In a robot's balancer, a rod draws a piston down a tube against two nested compression springs.
- Tube: 204 mm bore. Bushes guide the rod, so the piston must not touch the tube.
- Outer spring: 196 mm outside, 164 mm inside, 5.6 kN at most.
- Inner spring: 156 mm outside, 132 mm inside, 3.2 kN at most. Its seat lies 8 mm nearer to the springs' far end than the outer one's.
- Rod: M56 × 2 thread at its end, with a 60 mm shoulder 28 mm from the tip. The springs push the piston away from that shoulder.
- For fitting, two M12 screws on a 140 mm circle press on the piston's back.
- Both springs must stay centred over a 316 mm stroke.

Both springs need a seat and a centre, and a stepped disc gives them all four. I turn it from solid S355 bar, since the loads are low, and bore it to 54 mm for the thread; hollow bar of this diameter comes with a far larger bore.

The rim is 200 mm across, which leaves 2 mm to the tube all round. It is 12 mm thick and carries the outer spring. A 162 mm step, 8 mm high, centres that spring with 1 mm to spare on each side, and its top is the inner spring's seat. A second step of 130 mm does the same for the inner spring.

Together they make 28 mm, just the length of the rod's end, and the M56 × 2 thread runs right through. The thread carries the whole 8.8 kN, as the springs push away from the shoulder. Over 24 mm of full thread that is about 4 MPa in shear. The back stays flat, so that the two screws find a face at any angle.

CAD program (CadQuery, mm):

```python
"""Spring piston."""

import cadquery as cq

LEAD = 0.8
CAN_BORE = 204
PISTON_RIM = 12
SPRING_STEP = 8
OUTER_SPRING = (16, 196)  # wire, outer
INNER_SPRING = (12, 156)

SPRING_SPIGOTS = [(outer - 2 * wire - 2, SPRING_STEP) for wire, outer in (OUTER_SPRING, INNER_SPRING)]

piston = cq.Workplane("XY").circle((CAN_BORE - 4) / 2).extrude(PISTON_RIM).edges("%CIRCLE").chamfer(LEAD)

# its two steps centre the springs
for diameter, length in SPRING_SPIGOTS:
    piston = (
        piston.faces(">Z").workplane(origin=(0, 0, 0))
        .circle(diameter / 2).extrude(length)
        .faces(">Z").edges().chamfer(LEAD)
    )

result = piston.faces(">Z").workplane(origin=(0, 0, 0)).hole(56)
```
